Each short end of a 13 mm laboratory worktop needs thickening to 25 mm, so that it rests level on the cabinet and feels solid when someone leans on it. The board measures 1,590 x 800 mm. From its centre, strips along the front and back already take up everything beyond y = -320 and 320, and a cabinet rail 30 mm wide supports each end from x = 718.8 to 748.8. Outside the cabinet the worktop overhangs by 45 mm, where a person may lean with 200 N. It is wiped daily with disinfectant. With two on a worktop, 240 are needed a year.

Two things fix this strip's height and length: 12 mm is missing from the edge, and 640 mm is free between the long strips. Its width is open. I choose 80 mm, from x = 715 to 795, so that one piece covers both the overhang and the full width of the cabinet's rail.

It is sawn from phenolic laminate, the board's own material, so the glued edge looks like one thick board and doesn't swell when wiped. It has no holes; glue alone holds it, and the board's other edges take the screws.

Its outer lower edge has a 1 mm chamfer, because sawn laminate left square is sharp enough there to cut a hand that grips or wipes it. The inner lower edge has the same, so that one strip fits either end of the board without being turned. The cabinet's rail begins 3.8 mm from that inner edge, so its full width still bears. The long strips carry the outer edge on round the corners, and I ask their designer for the same 1 mm chamfer on their outer lower edges.

Leaning with 200 N on the 45 mm overhang gives 9,000 N mm. Over 100 mm of edge, 25 mm thick, that is 9,000 ÷ 10,400 = 0.9 MPa, which is small for this laminate.

CAD program (build123d, mm):

```python
"""End edge strip. Drawn round its own middle, which lies 755 mm to one side of the board's centre; its underside is z = 0."""

from build123d import *

TOP_D = 800
TOP_T = 25
TOP_BOARD = 13
TOP_STRIP = 80
STRIP_CHAMFER = 1  # sawn laminate is sharp; on both long lower edges, so that the strip fits either end


def pair(pitch, middle=0):
    return (middle - pitch / 2, middle + pitch / 2)


def block(x0, x1, y0, y1, z0, z1, mode=Mode.ADD):
    with Locations(((x0 + x1) / 2, (y0 + y1) / 2, (z0 + z1) / 2)):
        Box(abs(x1 - x0), abs(y1 - y0), abs(z1 - z0), mode=mode)


with BuildPart() as strip:
    block(*pair(TOP_STRIP), *pair(TOP_D - 2 * TOP_STRIP), 0, TOP_T - TOP_BOARD)
    chamfer(strip.edges().filter_by(Axis.Y).group_by(Axis.Z)[0], STRIP_CHAMFER)

result = strip.part
```
